The small middle wheels of a sewer crawler push it over ridges, and this is the body on which a rubber tread, 118 mm across and 27 mm wide, is moulded. It bolts to a hub with a 36 mm pilot, 5 mm long, and three M4 threads on a 47 mm circle. From the hub's face, the large tyres pass 10 mm outboard and fittings on the body's side begin 24 mm inboard; the hub, 57 mm across, and the screw heads on a 60 mm bearing flange fill the middle of that inboard space. A landing can put 740 N on the tread, and the drive 16 N m. 400 a year, for use in sewage.

There are only 34 mm between the large tyres and the body's fittings for a 27 mm tread, and most of that lies inboard of the hub's face. So the wheel is a dish. Its 5 mm web sits on the hub, and the rim reaches 22 mm back over the hub and the bearing flange's screw heads. That leaves 5 mm to the tyres and 2 mm to the fittings.

I turn it from 6061 and anodise it. The rim is 96 mm outside and 86 mm inside, which clears the 57 mm hub by 14.5 mm all round and leaves 11 mm of rubber.

The 36 mm bore has a 0.4 mm chamfer at each end, so 4.2 mm of it takes the landing on the hub's pilot, at 740 / (36 x 4.2) = 4.9 MPa. The drive puts 16 / 0.0235 = 680 N on the three M4 screws together. They are countersunk, so nothing stands out toward the tyres.

CAD program (OpenSCAD, mm):

```openscad
/* Middle wheel. From the web's inner face. */

$fn = 180;

CLEARANCE = 4.5;  // M4
LEAD_IN = 0.4;

MIDDLE_RIM_D = 96;
MIDDLE_W = 27;
MIDDLE_WEB = 5;
MIDDLE_PILOT_D = 36;
MIDDLE_BOLTS_D = 47;

eps = 0.01;

// A half section of corners (radius, z), revolved.
module wheel_body() {
    start = MIDDLE_WEB - MIDDLE_W;
    rim = MIDDLE_RIM_D / 2;
    inner = rim - 5;
    pilot = MIDDLE_PILOT_D / 2;

    rotate_extrude()
        polygon([
            [rim, start],
            [rim, MIDDLE_WEB],
            [pilot + LEAD_IN, MIDDLE_WEB],
            [pilot, MIDDLE_WEB - LEAD_IN],
            [pilot, LEAD_IN],
            [pilot + LEAD_IN * tan(30), 0],  // 30 degree mouth for the pilot
            [inner, 0],
            [inner, start + LEAD_IN],
            [inner + LEAD_IN, start]
        ]);
}

// Clearance hole for an ISO 10642 head, down from the origin.
module countersunk(m, depth) {
    head = 1.12 * m;
    hole = CLEARANCE / 2;

    rotate_extrude()
        polygon([
            [0, eps],
            [0, -depth - eps],
            [hole, -depth - eps],
            [hole, hole - head],
            [head + eps, eps]
        ]);
}

difference() {
    wheel_body();
    for (k = [0 : 2])
        rotate([0, 0, 36 + 120 * k])
            translate([MIDDLE_BOLTS_D / 2, 0, MIDDLE_WEB])
                countersunk(4, MIDDLE_WEB);
}
```
